This plate lets a camera slide fore and aft on a gimbal and carries a smaller plate across it.
- Below: a channel 56 mm long for a 50 mm slide with 45° flanks. Travel at least 45 mm.
- A 2 mm tooth stands 1.4 mm above that channel's floor, 13.5 mm to the right of the centreline seen from the front, and 7 mm behind the channel's front end. Pressing a button moves it 3.5 mm inward. It must limit the travel, release the plate when pressed, and let it click in, rear end first.
- Above, near the rear: a crossing plate with a 38 mm, 45° slide, 5.5 mm high. An M4 bolt and a wedge 12 mm long clamp it from the rear; a 4 mm sprung pin with a 2 mm tooth retains it.
- Nothing may stand above the crossing plate's top.
- A 1/4-20 thread in the front end for accessories.
- Camera: 64 N. Keep it light.
- 30,000 a year.

The long dovetail is a constant section, so I extrude it in 6063-T6, saw it to 132 mm, mill the rest and anodise it. A casting would leave the die by the long 45° flanks as they are, but the undercut crossing channel would need side cores, with draft along the very faces that slide, or the same milling.

The height is 11.8 mm: 6.3 mm of floor under the crossing channel, which leaves room for the sprung pin's bore, plus the upper plate's 5.5 mm. The crossing channel is 0.4 mm wider on the wedge's side, so the plate enters freely.

Underneath, a track 1.7 mm deep clears the tooth. Its bay is 52 mm long, and with a 2 mm tooth that gives 50 mm of travel. A second lane, 3.5 mm further in, leads out when the button is pressed. A ramp at its mouth pushes the tooth aside on entry, and 3 mm chamfers guide the rear corners.

To save weight, the middle is milled down to 4 mm over a 36 mm width, with a 22 mm wide window through it.

CAD program (CadQuery, mm):

```python
"""Lower plate. x runs to the right seen from the front, y to the rear, z up from the lower channel's floor. At zero travel that channel's front end is at y = -30."""

import cadquery as cq

UNC = 6.35  # 1/4-20 UNC, the tripod and camera thread
PITCH = {2: 0.4, 2.5: 0.45, 3: 0.5, 4: 0.7, UNC: 1.27}
TAP_DRILL = {2: 1.6, 2.5: 2.05, 3: 2.5, 4: 3.3, UNC: 5.1}
WEDGE_L = 12
UPPER_SCREW_Z = 0
WEDGE_FOOT = 3.9
WEDGE_HEEL = 3.5
SLACK = 0.4  # the slides are drawn clamped against the fixed flank; each channel is so much wider on its wedge's side
PIN_Y = -23
PIN_TRAVEL = 3.5
TOOTH_X = 13.5
TOOTH_AT = 4
CATCH_ROOM = 9
TRACK_W = 3
TRACK_DEPTH = 1.7
TRACK_RAMP = 8
UPPER_TOOTH = (18.5, 12.5)
UPPER_PIN_Z = 3.2
PLATE_HALF, PLATE_H, PLATE_Y, PLATE_TRAVEL, LEAD_IN = 25, 11.8, (-58, 74), (-28, 22), 3
PLATE_NOSE, NOSE_R = [(7, -58), (11, -53.5), (21, -52), (26.5, -40), (26.5, 90)], 4.2
PLATE_WINDOW, PLATE_RECESS = (-44, 22, 22), (36, 4)
ARCA_HALF = 19
ARCA_Y = 46
ARCA_Z = 6.3


def mirrored(half):
    return [*half, *[(-x, y) for x, y in reversed(half)]]


def rounded_box(x0, x1, y0, y1, z0, z1, r):
    """A box with its upright edges rounded."""
    return (
        cq.Workplane("XY", origin=(x0, y0, z0))
        .box(x1 - x0, y1 - y0, z1 - z0, centered=False)
        .edges("|Z")
        .fillet(r)
    )


def hole(at, along, d, depth, tap=0, tap_depth=0):
    """A drilled hole that runs along y, up (1) or down (-1), with its thread's bore if tapped."""
    r = d / 2
    mouth = [(tap / 2, 0), (tap / 2, tap_depth), (r, tap_depth)] if tap else [(r, 0)]
    profile = [(0, 0), *mouth, (r, depth), (0, depth + 0.6 * r)]
    return (
        cq.Workplane("XY", origin=at)
        .polyline([(x, along * y) for x, y in profile])
        .close()
        .revolve(360, (0, 0, 0), (0, 1, 0))
    )


def tapped(at, along, size, depth):
    return hole(at, along, TAP_DRILL[size], round(depth + 2 * PITCH[size], 2), size, depth)


def undercut(half, height):
    """Half of the channel that a 45 degree cutter leaves for a slide of this half width."""
    return [(half + 1, 0), (half - 2.8, 3.8), (half - 2.8, height)]


def channel(half):
    return [(x + SLACK * (x > 0), z) for x, z in mirrored(half)]


PLATE_SECTION = mirrored([(PLATE_HALF, 0), (PLATE_HALF, 1), (PLATE_HALF - 3.5, 4.5), (PLATE_HALF - 3.5, PLATE_H)])
UPPER_CATCH = (UPPER_TOOTH[0], ARCA_Y + UPPER_TOOTH[1], UPPER_PIN_Z)  # its tooth, in the lower plate
PLATE_HOLES = [
    tapped((0, PLATE_Y[1], ARCA_Z + UPPER_SCREW_Z), -1, 4, 8.5),
    tapped((0, PLATE_Y[0], 5), 1, UNC, 8),
    hole((UPPER_TOOTH[0], PLATE_Y[1], UPPER_PIN_Z), -1, 4.1, PLATE_Y[1] - UPPER_CATCH[1] + TOOTH_AT + CATCH_ROOM),
]
PLATE_TRACK = (PIN_Y - PLATE_TRAVEL[1], PIN_Y - PLATE_TRAVEL[0], PLATE_Y[1])

plate = (
    cq.Workplane("XZ", origin=(0, PLATE_Y[1], 0))
    .polyline(PLATE_SECTION)
    .close()
    .extrude(PLATE_Y[1] - PLATE_Y[0])
)
nose = mirrored(PLATE_NOSE)
nose_sketch = cq.Sketch().polygon([*nose, nose[0]]).vertices().fillet(NOSE_R)
plate = plate.intersect(cq.Workplane("XY").placeSketch(nose_sketch).extrude(PLATE_H))

plate = plate.cut(
    cq.Workplane("YZ", origin=(0, ARCA_Y, ARCA_Z))
    .polyline(channel(undercut(ARCA_HALF, 7)))
    .close()
    .extrude(30, both=True)
)

for width, floor in (PLATE_WINDOW[2], 0), PLATE_RECESS:
    plate = plate.cut(rounded_box(-width / 2, width / 2, *PLATE_WINDOW[:2], floor, PLATE_H, 6))

# the upper wedge's pocket
wedge_y = ARCA_Y + ARCA_HALF
wedge_half = WEDGE_L / 2 + 0.2
plate = plate.cut(
    rounded_box(
        -wedge_half,
        wedge_half,
        wedge_y - 3.1,
        wedge_y + WEDGE_HEEL + SLACK,
        ARCA_Z + UPPER_SCREW_Z - WEDGE_FOOT - 0.1,
        ARCA_Z + 9,
        1.5,
    )
)

# the slot for the upper catch's tooth
x, y, z = UPPER_CATCH
plate = plate.cut(rounded_box(x - 1.1, x + 1.1, y - PIN_TRAVEL - 1, y + 1, z, z + ARCA_Z, 1))

# In the underside: the bay in which the catch's tooth rests from start to end, and the lane by which it leaves when pressed. The ramp at the mouth lets the plate click in.
start, end, mouth = PLATE_TRACK
r = TRACK_W / 2
lane_x0, lane_x1 = TOOTH_X - PIN_TRAVEL - r, TOOTH_X - PIN_TRAVEL + r
bay = rounded_box(lane_x0, TOOTH_X + r, start - 1, end + 1, 0, TRACK_DEPTH, r)
lane = (
    cq.Workplane("XY")
    .polyline([
        (lane_x0, end - 0.5),
        (lane_x0, mouth),
        (TOOTH_X + r, mouth),
        (lane_x1, mouth - TRACK_RAMP),
        (lane_x1, end - 0.5),
    ])
    .close()
    .extrude(TRACK_DEPTH)
)
plate = plate.cut(bay.union(lane))

# The two corners with which the slide enters its channel.
for s in (-1, 1):
    plate = plate.cut(
        cq.Workplane("XY")
        .polyline([
            (s * PLATE_HALF, PLATE_Y[1] - LEAD_IN),
            (s * PLATE_HALF, PLATE_Y[1]),
            (s * (PLATE_HALF - LEAD_IN), PLATE_Y[1]),
        ])
        .close()
        .extrude(PLATE_H)
    )

for drilled in PLATE_HOLES:
    plate = plate.cut(drilled)

result = plate
```
